- Links a dryer's door to its hinge bar.
- Datum: hinge axis at mid-height; distances run from the axis toward the door's middle.
- Hinge bar: 13 mm square, 138 mm long, centred on the axis. Its rear face has M4 threads at 0 and ±52 mm height.
- Door ring: polypropylene, 20 mm thick, its rear face level with the bar's. It starts 15 mm from the axis; its round sight opening starts at 73 mm and must stay clear.
- Window: lies behind the ring with a gap of 3 mm, and covers everything from 21 mm on at mid-height. Nothing may press on it.
- A gas tube crosses the gap just below the bar's lower end.
- Load: the door's 3 kg, centred 164 mm from the axis, opened by hand through 180°.
- Occasional drips of deionized water.
- Needed: 200 a year.

The rear faces of bar and ring are level, with a 3 mm gap between ring and window, so the leaf is a flat plate of 2.5 mm 304 stainless, laser-cut. It lies against bar and ring and leaves 0.5 mm free before the window. A 3 mm sheet would fill the whole gap, and one that came only 0.1 mm too thick would press on the window.

For the same reason all seven holes are countersunk from the window's side. An M4 countersunk head is 2.5 mm deep and disappears in the sheet, though only just.

The leaf is 138 mm high, like the bar, and so stays above the gas tube. It is 52.5 mm wide: it covers the bar and ends 46 mm from the axis, 27 mm short of the sight opening.

Three screws go into the bar. Four go into the ring, two of them 25 mm and two 36 mm from the axis. The outer ones are 108 mm apart in height, because the door's weight twists the joint. About the ring's screws that is 30 N x 133 mm = 4 N m, or at most 4,000 / 108 = 37 N sideways on each outer screw, which polypropylene can bear.

The model, in build123d:

```python
"""Hinge leaf. Its origin is at mid-height on the face toward the window, 9 mm behind the hinge axis; x runs toward the door's middle, y up, z from the window to the ring."""

from build123d import *

CLEAR = {3: 3.4, 3.5: 3.9, 4: 4.5, 5: 5.5, 6: 6.6, 8: 9}
AXIS_Y, AXIS_Z, TILT = 113.5, 1110, 10
WINDOW_OUT, LEAF_GAP = 9, 0.5  # the leaf lies against bar and ring, so far clear of the window
HINGE_X = -164
HINGE_W = 13
LEAF_T, LEAF_V, LEAF_X = 2.5, 69, 118
BAR_SCREW_VS = (-52, 0, 52)
LEAF_SCREWS_AT = ((-139, -54), (-128, -25), (-128, 25), (-139, 54))
UNDER = (Align.CENTER, Align.CENTER, Align.MAX)
HERE = Location()


def drill(seats, d, depth, place=HERE):
    """Holes from each seat down its axis, in the piece that stands at place."""
    with Locations(*[place.inverse() * s for s in seats]):
        Cylinder(d / 2, depth, align=UNDER, mode=Mode.SUBTRACT)


def countersink(seats, size, depth, place=HERE):
    """Clearance holes with the seat of an ISO 10642 head."""
    with Locations(*[place.inverse() * s for s in seats]):
        Cone(size / 2, 1.12 * size, 0.62 * size, align=UNDER, mode=Mode.SUBTRACT)
    drill(seats, CLEAR.get(size, size + 0.4), depth, place)


def block(w, h, z0, z1, at=(0, 0), r=0, mode=Mode.ADD):
    with BuildSketch(Plane((*at, z0))) as sketch:
        RectangleRounded(w, h, r) if r else Rectangle(w, h)
    extrude(sketch.sketch, amount=z1 - z0, mode=mode)


BOWL = Pos(0, AXIS_Y, AXIS_Z) * Rot(90 - TILT, 0, 0)


def fore(x, v, d):
    """A place in the dryer unit that faces the operator."""
    return BOWL * Pos(x, v, -d)


def aft(x, v, d):
    """A place in the dryer unit that faces the rear; its x runs to the left."""
    return fore(x, v, d) * Rot(0, 180, 0)


BAR_SCREWS = [aft(HINGE_X, v, -WINDOW_OUT - LEAF_GAP) for v in BAR_SCREW_VS]
LEAF_SCREWS = [aft(x, v, -WINDOW_OUT - LEAF_GAP) for x, v in LEAF_SCREWS_AT]
LEAF = fore(HINGE_X, 0, -WINDOW_OUT - LEAF_GAP)

wide = HINGE_W / 2 - HINGE_X - LEAF_X
with BuildPart() as p:
    block(wide, 2 * LEAF_V, 0, LEAF_T, ((wide - HINGE_W) / 2, 0), r=1)
    countersink(BAR_SCREWS + LEAF_SCREWS, 4, LEAF_T, LEAF)

result = p.part
```
